Inside a drone's rotor pod, a 9-tooth pinion on the motor drives a 54-tooth gear on the rotor shaft, module 0.3. This part keeps the two axes in place. The rotor axis is x = 0, and z counts from the aircraft's belly.

- The motor, 8.5 mm across, stands with its shaft end down at z 11.9. It runs hot and gives up to 1.4 mN·m.
- Axis distance 9.45 mm; the teeth press with about 1 N.
- The rotor's lower bush is 3 mm outside and 3 mm long, with a 4 × 0.6 mm flange under z 14.5. It pushes up with 0.7 N.
- A fixed 4.2 mm spigot comes down the rotor axis to z 17.9, with its shoulder at z 20.5. The 1.5 mm rotor shaft runs up through the bush and through the spigot's 2.3 mm bore.
- The gear is 16.5 mm across, with its teeth up to z 10.9 and its hub and spacer turning on the axis below the bush.
- Round the motor the pod leaves 10.7 mm. Two 0.5 mm lamp wires climb its wall on the side away from the rotor; below z 15.5 they turn outward, into a notch in that wall.
- 400,000 a year.

Small teeth tolerate little error between axes, so motor seat and bush seat belong in one moulding. The motor's heat would let a soft plastic creep and lose its grip; glass-filled PA6 holds.

A ring 10.4 mm across surrounds the motor. Three ribs in its 8.75 mm bore grip the can over 2.8 mm with 0.09 mm of interference, and the motor stands on a lip below. The lip runs only round the half away from the rotor, because the gear passes under the other half; there the carrier starts at z 11.9, 1 mm above the teeth.

Beside the ring is a 6 mm boss, joined to it by a web 3.6 mm wide. From below it takes the bush on four crush ribs. From above it takes the spigot, 0.05 mm tight, which bottoms at z 17.9 and so receives the thrust. A slot 1.6 mm wide in the ring's far side lets the lamp wires through.

The part in CadQuery (millimetres):

```python
"""Gear carrier."""

import math
import cadquery as cq

WALL = 1.0
RIB_DRAFT = 0.6
BOSS_DRAFT = 0.75
SHORT_DRAFT = 3
LEAD_IN = 0.4  # chamfers that lead a part in
PLAY = 0.2  # spare depth above the bush
SPINDLE_BORE = 2.3
MODULE = 0.3
PINION_TEETH = 9
GEAR_TEETH = 54
CENTRES = MODULE * (PINION_TEETH + GEAR_TEETH) / 2
MOTOR_D = 8.5
MOTOR_Z = 11.9
MOTOR_GRIP = 2.8
MOTOR_RIB_ANGLES = (-120, 0, 120)
CARRIER_D, CARRIER_BORE, CARRIER_Z, CARRIER_LIP, CARRIER_SLOT = 10.4, 8.75, (11.1, 18), 3.2, (1.6, 15.5)  # the ring round the motor; the slot for the lamp's leads: wide, top
CARRIER_BOSS, CARRIER_BOSS_Z, SPIGOT_D, SPIGOT_Z = 6, (14.5, 20.3), 4.2, 17.9  # holds the lower bush, and the end of the fixed spigot
BUSH_D, BUSH_LENGTH, BUSH_FLANGE = 3, 3, (4, 0.6)
BUSH_SEAT = BUSH_LENGTH - BUSH_FLANGE[1] + PLAY
PRESS = 0.09
PUSH = 0.05
FAR = 60  # reach of cutters


def post(d, z0, z1, at=(0, 0), angle=BOSS_DRAFT):
    """A boss or a cored hole, d across at z0."""
    high = abs(z1 - z0)
    base, way = cq.Vector(*at, z0), cq.Vector(0, 0, z1 - z0)
    if not angle:
        return cq.Workplane(obj=cq.Solid.makeCylinder(d / 2, high, base, way))
    return cq.Workplane(obj=cq.Solid.makeCone(d / 2, d / 2 - high * math.tan(math.radians(angle)), high, base, way))


def hole(d, z0, z1, at=(0, 0)):
    return post(d, z0, z1, at, 0)


def opening(d, z0, z1, at=(0, 0)):
    """A hole through a wall, d across at z0, that widens toward the half that forms it."""
    return post(d, z0, z1, at, -SHORT_DRAFT)


def lead_in(d, z, way, at=(0, 0), size=LEAD_IN):
    """The chamfer in the mouth of a bore that runs from z up (1) or down (-1)."""
    return cq.Workplane(obj=cq.Solid.makeCone(d / 2 + size, d / 2 - 0.1, size + 0.1, cq.Vector(*at, z), cq.Vector(0, 0, way)))


def rib(x, width, z0, z1, angle=RIB_DRAFT):
    """A rib or a cored pocket that spans x at z0, width across and centred on y = 0."""
    plane = cq.Plane(origin=(0, 0, z0), xDir=(1, 0, 0), normal=(0, 0, z1 - z0))
    return cq.Workplane(plane).center((x[0] + x[1]) / 2, 0).rect(x[1] - x[0], width).extrude(abs(z1 - z0), taper=angle)


def ridged_bore(d, z0, z1):
    """Wider than its bush, with four pointed ribs: their tips crush, and the boss isn't strained."""
    tip = (d - PRESS) / 2
    crush_rib = (
        cq.Workplane("XY", origin=(0, 0, z0))
        .polyline([(tip, 0), (tip + 0.3, -0.45), (tip + 0.3, 0.45)])
        .close()
        .extrude(z1 - z0)
    )
    bore = hole(d + 0.15, z0, z1)
    for turn in range(0, 360, 90):
        bore = bore.cut(crush_rib.rotate((0, 0, 0), (0, 0, 1), turn))
    return bore


def carrier_slot():
    return rib((-CENTRES - CARRIER_D, -CENTRES), CARRIER_SLOT[0], CARRIER_Z[0] - 0.1, CARRIER_SLOT[1])


def make_gear_carrier():
    """One moulding sets the gears' centres: it grips the motor's shaft end on three ribs, and has the lower bush beside it."""
    motor, (low, top) = (-CENTRES, 0), CARRIER_Z

    bore = post(CARRIER_BORE, top, MOTOR_Z, motor, RIB_DRAFT)
    motor_rib = rib((0, CARRIER_D), WALL, low, top + 1)
    for angle in MOTOR_RIB_ANGLES:
        bore = bore.cut(motor_rib.rotate((0, 0, 0), (0, 0, 1), angle).translate((*motor, 0)))
    bore = (
        bore.union(hole(MOTOR_D - PRESS, MOTOR_Z, MOTOR_Z + MOTOR_GRIP, motor))
        .union(post(CARRIER_BORE - 0.1, top, MOTOR_Z + MOTOR_GRIP, motor, 2.2))
        .union(lead_in(CARRIER_BORE - 0.2, top, -1, motor))
    )

    bush_bore = ridged_bore(BUSH_D, CARRIER_BOSS_Z[0], CARRIER_BOSS_Z[0] + BUSH_SEAT).union(
        lead_in(BUSH_D, CARRIER_BOSS_Z[0], 1, size=0.3)
    )

    return (
        post(CARRIER_D, top, low, motor, RIB_DRAFT)
        # The lip that the motor stands on runs round the far half only, clear of the gear
        .cut(opening(2 * CARRIER_LIP, MOTOR_Z, low, motor))
        .cut(rib((-CENTRES - 0.5, 0), FAR, low, MOTOR_Z, 0))
        .cut(carrier_slot())
        .union(post(CARRIER_BOSS, top, CARRIER_BOSS_Z[0]))
        .union(post(CARRIER_BOSS, top, CARRIER_BOSS_Z[1]))
        .union(rib((-CENTRES + 3, -1.5), 3.6, top, CARRIER_BOSS_Z[0]))
        .cut(bore)
        .cut(bush_bore)
        .cut(hole(SPIGOT_D - PUSH, SPIGOT_Z, CARRIER_BOSS_Z[1]))
        .cut(lead_in(SPIGOT_D, CARRIER_BOSS_Z[1], -1, size=0.3))
        .cut(hole(SPINDLE_BORE, low, top))
    )


result = make_gear_carrier()
```
